At the lower end of a key cutter's quill, something has to keep chips out and stop the lower bearing from dropping. Measure from the quill's lower end face, downward.

Requirements:
- The end face is 44 mm in diameter. It has three M3 threads on a 34 mm circle.
- The bearing, 28 mm outside and 12 mm inside, sits 1 mm above the end face in a 28 mm bore. Only its outer ring may be touched.
- A 16 mm spindle nose turns through the middle at about 6,100 rpm.
- The cutter's set screw, 17 mm below the end face, must stay in reach.
- A stuck cutter can pull the bearing downward with about 90 N.
- Brass chips, no coolant. 1,500 a year.

Three things meet here: a still quill, a bearing ring to hold and a fast spindle to miss. A turned disc does all three. The load is only 30 N for each screw, so I use 6061-T6 aluminium bar, which turns quickly and does not rust.

The disc is 44 mm across, flush with the quill, and 3 mm thick. That leaves the cutter's set screw well clear below it.

A lip 1 mm high fills the recess and bears on the bearing's outer ring. At 27.9 mm it enters the 28 mm bore with 0.1 mm of play. Inside the lip a 23 mm recess keeps the metal away from the inner ring.

The middle hole is 16.5 mm, a gap of 0.25 mm all round the spindle: narrow enough to hold back most chips, without rubbing. Three 3.4 mm holes take the M3 screws.

CAD program (CadQuery, mm):

```python
"""Nose cap. Z = 0 is the quill's lower end face, and Z points up into the quill.

BEARING_Z is the bearing's lower face, measured from the top of the quill's flange, which lies FLANGE_H above the end face.
"""

import cadquery as cq

FLANGE_D = 44
FLANGE_H = 4
CAP_T, CAP_CIRCLE = 3, 34
BEARING_D = 28
BEARING_Z = -3
NOSE_D = 16

CAP_LIP = FLANGE_H + BEARING_Z
CAP_BORE, CAP_RECESS = NOSE_D + 0.5, 23
CAP_EDGE = 0.3
CAP_HOLE_D = 3.4

lip = (
    cq.Workplane("XY")
    .circle((BEARING_D - 0.1) / 2)
    .extrude(CAP_LIP)
    .faces(">Z")
    .edges()
    .chamfer(CAP_EDGE)
)

cap = (
    cq.Workplane("XY", origin=(0, 0, -CAP_T))
    .circle(FLANGE_D / 2)
    .extrude(CAP_T)
    .edges("%CIRCLE")
    .chamfer(CAP_EDGE)
    .union(lip)
    .faces(">Z")
    .workplane(origin=(0, 0, 0))
    .cboreHole(CAP_BORE, CAP_RECESS, CAP_LIP)
    .faces(">Z")
    .workplane(origin=(0, 0, 0))
    .polarArray(CAP_CIRCLE / 2, 90, 360, 3)
    .hole(CAP_HOLE_D)
)

result = cap
```
